The rear shock of an off-road buggy pushes up on a level deck rail, which would bend. A diagonal member is wanted from the rail down to the upright cage post ahead of it, one on each side of the vehicle; six a year.

Datum: the post's rear face, at the height of the sill's top.
- Post: upright tube, 45 mm in diameter.
- Rail: level tube, 45 mm in diameter, in the same vertical plane. Its underside is at 627 mm.
- The shock's line of force is 447 mm behind the datum. The front face of its hanger is at 421 mm and must stay free.
- Force: 15 kN upward at full bump, many times a day.
- A body panel lies 22 mm outboard of the tubes' plane.

The shock lifts the rail, so the diagonal is pulled and needs no stiffness against buckling. A flat strap will do. The shock pushes 447 mm behind the post, and the strap's upper seam has its middle at 367 mm. With no help from the rail's far end, the strap must therefore hold 15 × 447 / 367 = 18.3 kN upward. It rises at 57°, so that is 18.3 / sin 57° = 21.8 kN along it. With 40 × 8 mm of S355 that is 68 MPa, low enough for a load that repeats.

The seams matter more than the middle. The strap flares to 110 mm along the post and 96 mm along the rail, with radii of 100 mm so that the force spreads without a sharp corner. The upper end stops 6 mm short of the hanger, as close to the shock as it can get.

Laser cutting gives the flares for nothing. The strap stands on the tubes' centrelines, well clear of the panel, and is welded and powder coated with the frame.

The model, in CadQuery:

```python
"""Deck tie, drawn flat: x runs rearward from the front axle and y up from the ground. The brief's datum is at x = 2312.5, y = 460."""

import math
import cadquery as cq

UP = (0, 0, 1)
SIDES = (-1, 1)
WHEELBASE = 2970
FRAME = (50, 50, 3, 4)
FRAME_Z = 435
STRAP_WIDTH = 40
CAGE_D = 45
C_FOOT_Y = 2290
DECK_Z = 1110
EYE_HALF = 18
FORK_T = 8
TRAIL_SHOCK = (-210, 30)

BOX_W = FRAME[0]
FRAME_TOP_Z = FRAME_Z + BOX_W / 2
FORK_HALF = EYE_HALF + FORK_T
REAR_SHOCK_TOP_Y = WHEELBASE + TRAIL_SHOCK[0]

on_post = (C_FOOT_Y + CAGE_D / 2, FRAME_TOP_Z + 65)
on_beam = (REAR_SHOCK_TOP_Y - FORK_HALF - 54, DECK_Z - CAGE_D / 2)

a, b = cq.Vector(*on_post), cq.Vector(*on_beam)
along = (b - a).normalized()
across = cq.Vector(*UP).cross(along)
up, back = cq.Vector(0, math.copysign(55, across.y)), cq.Vector(math.copysign(48, across.x), 0)
edges = [
    [
        a + up * s,
        a + along * 110 + across * (s * STRAP_WIDTH / 2),
        b - along * 110 + across * (s * STRAP_WIDTH / 2),
        b + back * s,
    ]
    for s in SIDES
]

result = (
    cq.Workplane("XY")
    .polyline([(p.x, p.y) for p in edges[0] + edges[1][::-1]])
    .close()
    .extrude(FORK_T)
    .edges("|Z and (not <X) and (not >Y)")
    .fillet(100)
)
```
